Two parallel 120 mm square beams carry the rails of a robot's floor track. Design the tie that holds them 384 mm apart, face to face; five ties share the work, so 500 are needed a year. The drive pushes one beam lengthwise with up to 7 kN, and half of that must cross to the other beam. A cable tray and a rack bar rest on the ties, 80 mm above the beams' underside, which is also the level of the floor plates below. At one tie the cable chain's end is held through the tray by two M6 screws, 64 mm apart across the track and centred between the beams. The beams are tubes of mild steel S235, with outside corners of 12 mm radius, and the frame stands in grinding dust.

The tie must fill 384 mm between the beams and 80 mm in height, so an 80 mm square tube cut square at both ends fits without further shaping. Only its bottom wall misses the beams' flat faces, as it lies against their rounded lower corners: the gap is 1.6 mm at the wall's inside and 12 mm at its underside. This groove must be filled with weld from below, flush at most, before the floor plates are welded on; otherwise dust gets in. It is S235, like the beams it is welded to.

Half of 7 kN over five ties is 700 N each. With both ends fixed, the bending moment is 700 × 192 = 134 N m. The 80 × 6 tube, with its rounded corners, has a section modulus of about 37,000 mm³, so the stress is 3.6 MPa. The closed section also resists twist between the beams.

Two M6 threads go through the top wall, 32 mm each side of the middle, for the chain's end. The 6 mm wall gives them one diameter of thread. Only one tie needs them, but all five are drilled alike, so none can be welded in the wrong place. The holes also vent the tube while its ends are being welded shut.

The model, in CadQuery:

```python
"""Cross member. x runs from beam to beam, and z up; the origin is the tube's middle, 40 mm above the beams' underside."""

import cadquery as cq

BEAM = 120
BEAM_Y = 252
BEAM_INNER = BEAM_Y - BEAM / 2
CROSS = 80
CROSS_WALL = 6
CHAIN_SCREW_Y = (-32, 32)


def square_tube(size, wall, radius, length):
    bore = cq.Workplane("XY").box(length, size - 2 * wall, size - 2 * wall).edges("|X").fillet(radius - wall)
    return cq.Workplane("XY").box(length, size, size).edges("|X").fillet(radius).cut(bore)


member = (
    square_tube(CROSS, CROSS_WALL, 2 * CROSS_WALL, 2 * BEAM_INNER)
    .faces(">Z")
    .workplane(origin=(0, 0, 0))
    .pushPoints([(x, 0) for x in CHAIN_SCREW_Y])
    .hole(6, CROSS_WALL)  # they also vent the tube for welding
)

result = member
```
